- Closes the open top of a hollow polypropylene tool handle for good, so that dust and spatter stay out. 10,000 a year.
- Datum: the flat seat inside the handle's top.
- Above the seat: a round opening, 26.6 mm across.
- Below the seat: a hollow, 25.2 across at the datum and narrowing very slightly. The first 10 mm are free.
- The handle's end is rounded. The outside must continue that curve, about 1.7 above the seat at the edge and 4 in the middle.
- It takes the push of a gloved palm but none of the handle's torque.
- The visible face must be clean.

The cap must stay in for good, so I make it of PP like the handle, and the two can be welded ultrasonically. It is injection moulded. Two flat faces would melt late and unevenly, so the disc's underside has a ridge all round that melts first. It is 0.5 high, with a 60° tip on a 25.8 circle, and its foot is 0.58 wide, which fits between the skirt and the disc's edge. The cap starts 0.5 above the seat and sinks onto it as the ridge melts.

The top is a disc 26.4 across that rests on the seat and continues the handle's rounded end. Under it a skirt reaches 4 mm into the hollow. It starts at 25.0 and tapers by 0.6° a side, so it leaves the mould easily. If the skirt and the disc were exactly as wide as the hollow and the opening, 25.2 and 26.6, many caps would jam above the seat with ordinary moulding scatter. So both have a play of 0.1 a side, and with it the skirt centres the cap before welding.

The skirt's wall and the middle of the crown are both about 1.8 thick. Between them the wall is uneven: about 1.4 at the crown's shoulder and 2.5 behind the rim, so a sink mark can show round the edge of the visible face. The gate must be at the skirt's lower edge, so that the thick ring is packed through the skirt and not through the thin shoulder. The first mouldings must still be checked for sink there. The inside corner has a 1 mm radius. The underside is open, so feeding and ejection can be kept on the hidden side.

The part in build123d (millimetres):

```python
"""Handle cap. Heights count from the handle's lower end; the seat is at 129."""

from build123d import *

ROOT_R = 1
HANDLE_L = 133
HANDLE_R = 16.5
HANDLE_SIDE = [(11.7, 0, 0), (16.8, 21, 30), (14.1, 44, 55), (HANDLE_R, 60, 80), (HANDLE_R, 102, 500), (14.9, 132.7, 7)]  # radius, height, blend
CORE_DRAFT = 0.6
HOLLOW = [(11, 9.5), (11.5, 54), (12, 62), (12.6, 129)]  # from the floor to the cap: (radius, height)
CAP_R, CAP_Z, CAP_WALL, CAP_SKIRT = 13.3, HOLLOW[-1][1], 1.8, 4  # the cap sits on a step in the top
CAP_PLAY = 0.1  # a side, in the opening and in the hollow
RIDGE_R, RIDGE_H, RIDGE_W = 12.9, 0.5, 0.58  # the ridge that melts in the weld; its tip has 60°


def handle_body(under=0):
    """The handle's outside, or the face that lies so far under it."""
    with BuildPart() as body:
        with BuildSketch(Plane.XZ) as half:
            Polygon((0, 0), *[(r - under, z) for r, z, _ in HANDLE_SIDE], (0, HANDLE_L), align=None)
            for r, z, blend in HANDLE_SIDE[1:]:
                fillet(half.vertices().sort_by_distance((r - under, z))[0], blend)
        revolve(axis=Axis.Z)
    return body.part


def cap_seat(play=0):
    with BuildPart() as seat:
        with BuildSketch(Plane.XY.offset(CAP_Z)):
            Circle(CAP_R - play)
        extrude(amount=HANDLE_L + 1 - CAP_Z)
    return seat.part


skirt = HOLLOW[-1][0] - CAP_PLAY
with BuildPart() as cap:
    add(handle_body())
    add(cap_seat(CAP_PLAY), mode=Mode.INTERSECT)
    with BuildSketch(Plane.XY.offset(CAP_Z)):
        Circle(skirt)
    extrude(amount=-CAP_SKIRT, taper=CORE_DRAFT)
    with BuildSketch(Plane.XY.offset(CAP_Z - CAP_SKIRT)):
        Circle(skirt - CAP_WALL)
    extrude(amount=HANDLE_L - CAP_WALL - CAP_Z + CAP_SKIRT, taper=CORE_DRAFT, mode=Mode.SUBTRACT)
    fillet(cap.edges(Select.LAST).group_by(Axis.Z)[-1], ROOT_R)
    with BuildSketch(Plane.XZ):
        Polygon((RIDGE_R - RIDGE_W / 2, CAP_Z), (RIDGE_R, CAP_Z - RIDGE_H), (RIDGE_R + RIDGE_W / 2, CAP_Z), align=None)
    revolve(axis=Axis.Z)

result = cap.part
```
